Background: a drone of under 250 g has four rotors, each on its own spindle. Heights in mm from the underside of the rotor's pod.

- Bearings: 3 bore, at 10 to 12.5 and 30.5 to 33. The spindle goes in from below with its gear already on.
- Gear: acetal hub with a 2.95 bore, pressed on, from 4.6 to 10.
- Propeller hub: 3.03 bore from 33.2 to 45.4, with free room inside up to 47. Above 41.7 its bore has a flat 1.13 from the axis. A 1.4 screw crosses it at 43.55, square to that flat.
- Gear cover: a pip under the shaft, its top at 4.2. With the propeller off, the shaft sinks onto it.
- Users take the propeller off and put it back, and must find the screw's hole easily.
- Load: 16 mN m, 1.1 N of lift, 5,500 rpm.
- Every gram counts. Yearly need 120,000.

Stress does not decide the material: 16 mN m in a 3 mm bar is 16T / πd³ = 3 MPa, and even several times that at the cross hole is little. Mass does. The bar is 42 mm long, 297 mm³, so it weighs 0.8 g in aluminium and 2.3 g in steel; over four rotors that saves 6 g. I take 7075-T6 for its hardness.

The diameter stays 3 mm from end to end, so the shaft slides through both bearings. It is cut from wire and its ends are chamfered in one blow. It is then knurled under the gear, milled flat at the top and cross-drilled in the same clamping, and ground to 2.985 to 2.991 mm from the gear to the top, as all of that length passes through the lower bearing, whose 3 mm bore may be 0.008 mm small.

A flat 1.1 mm from the axis runs from 41 mm to the top. It turns the hub, so the cross screw carries only lift, and it lines up the holes in angle when a user refits the propeller. In height they then lie 0.2 mm apart, for the shaft has sunk 0.4 mm onto its pip and the hub 0.2 mm onto the upper bearing; the screw's tapered tip finds the hole and lifts the shaft. The cross hole is 1.5 mm for the 1.4 mm screw. The top ends at 46.6 mm, inside the hub.

The part in build123d (millimetres):

```python
"""Rotor shaft."""

import functools
from build123d import *

LEAD_IN = 0.3
BEARING_BORE = 3
SHAFT_Z = 4.6
SHAFT_OUT = 1.2
CROSS_HOLE = 1.5
SHAFT_FLAT, FLAT_Z = 1.1, 41  # it turns the hub, and lines the cross holes up
HUB_Z = 39.5
HUB_PLATE = 2.2
HUB_GAP = 3.7
BLADE_Z = HUB_Z + HUB_PLATE + HUB_GAP / 2
HUB_SPLIT = HUB_Z + HUB_PLATE + HUB_GAP
CENTRED_UP = (Align.CENTER, Align.CENTER, Align.MIN)


@functools.cache
def make_rotor_shaft():
    with BuildPart() as shaft:
        with Locations((0, 0, SHAFT_Z)):
            Cylinder(BEARING_BORE / 2, HUB_SPLIT + SHAFT_OUT - SHAFT_Z, align=CENTRED_UP)
        chamfer(shaft.edges().filter_by(GeomType.CIRCLE), LEAD_IN)
        with Locations((0, -SHAFT_FLAT, FLAT_Z)):
            Box(BEARING_BORE, 1, 10, align=(Align.CENTER, Align.MAX, Align.MIN), mode=Mode.SUBTRACT)
        with Locations(Location((0, 0, BLADE_Z), (90, 0, 0))):
            Hole(CROSS_HOLE / 2)
    return shaft.part


result = make_rotor_shaft()
```
